- The part joins two box beams end to end across their backs and keeps them in line.
- Datum: the joint line at the beams' mid-height; x along the beam, z up.
- Beams 267 mm high. Each has tapped M16 holes at 50, 170, 290 and 410 mm from the joint, at z = ±70.
- A hardened 12 mm dowel stands in each beam at x = ±90, z = 0, 14 mm proud of the back.
- Shims of about 1.9 mm lie between beam and part, so that the front faces of the beams can be set flush.
- Load: 6.3 kN m bending in the plane of the back.
- Hall with coolant mist; fitters handle it by hand overhead.
- Needed: 120 a year.

A flat plate does this job: 19 mm S355, cut by laser, with the holes drilled in a jig, and the two for the dowels reamed, because the dowels set the distance between the beams. They enter it by 12 mm through the shim, in 12.03 mm holes. One dowel in each beam leaves the angle free within the screws' play, and the height by up to 0.4 mm, so the beams are lined up with a straightedge on their machined rail seats before the screws are tightened.

The long arms, 900 mm overall, spread the screws. With 6.3 kN m the farthest M16 carries 6.6 kN, while a clamp force of 80 kN at a friction of 0.15 holds 12 kN, so the joint doesn't slip into its 17.5 mm holes.

Bending is highest at the joint line, so the plate is 280 mm high there and 200 mm along the arms. Through the first pair of holes the stress is 6.3 × 10⁶ / 226 × 10³ = 28 MPa, and through the lifting eye's thread, on the joint line, 6.3 × 10⁶ / 219 × 10³ = 29 MPa.

Both faces have a ground 0.5 mm chamfer all round, for the fitters' hands.

The plate weighs 31 kg, about three times what one fitter should hold overhead, and with plain edges it would have nothing to hang it by. So the middle of its top edge (x = 0) has an M8 thread, 20 mm deep, for a lifting eye to DIN 580, which carries 140 kg in a straight pull: a hoist carries the plate and hands only guide it. The eye stays in, so that coolant doesn't fill the thread.

The part in CadQuery (millimetres):

```python
"""Joint plate, drawn flat about the joint line at the beams' mid-height: x along the beam, y up (the brief's z), z through the thickness."""

import cadquery as cq

PLATE_19 = 19.05
BOTH = (-1, 1)
PITCH = {3: 0.5, 4: 0.7, 5: 0.8, 6: 1, 8: 1.25, 10: 1.5, 12: 1.75, 16: 2}
CLEAR = {3: 3.4, 4: 4.5, 5: 5.5, 6: 6.6, 8: 9, 10: 11, 12: 13.5, 16: 17.5}
DOWEL_D = 12
REAM_STEP = 0.03
DOWEL_EASY = DOWEL_D + REAM_STEP
EDGE_BREAK = 0.5  # round both faces of the heavy plates that hands meet
JOINT_W, JOINT_H, JOINT_DOWEL_X = 340, 280, 90
JOINT_WINGS, JOINT_BOLTS = (900, 200), [(side * x, z) for side in BOTH for x in (50, 170, 290, 410) for z in (-70, 70)]


def blind_threads(plane, d, depth):
    drill = round(d - PITCH[d] + 0.01, 1)
    thread = plane.circle(d / 2).extrude(depth)
    return thread.union(plane.circle(drill / 2).extrude(depth + 3 * PITCH[d]))


def mirrored(half):
    """A whole outline from one half."""
    return [*half, *[(-x, y) for x, y in half[::-1] if x]]


half = [(JOINT_W / 2, JOINT_H / 2), (JOINT_W / 2 + 40, JOINT_WINGS[1] / 2), (JOINT_WINGS[0] / 2, JOINT_WINGS[1] / 2)]
plate = (
    cq.Workplane("XY")
    .polyline(mirrored([(x, -z) for x, z in half] + half[::-1]))
    .close()
    .extrude(PLATE_19)
    .edges("|Z")
    .fillet(6)
    .faces("|Z")
    .edges()
    .chamfer(EDGE_BREAK)
)
plate = plate.faces(">Z").workplane(origin=(0, 0, 0)).pushPoints(JOINT_BOLTS).hole(CLEAR[16])
plate = (
    plate.faces(">Z")
    .workplane(origin=(0, 0, 0))
    .pushPoints([(side * JOINT_DOWEL_X, 0) for side in BOTH])
    .hole(DOWEL_EASY)
)
top_edge = cq.Workplane("XZ", origin=(0, JOINT_H / 2, PLATE_19 / 2))
plate = plate.cut(blind_threads(top_edge, 8, 20))  # in the top edge, for a lifting eye

result = plate
```
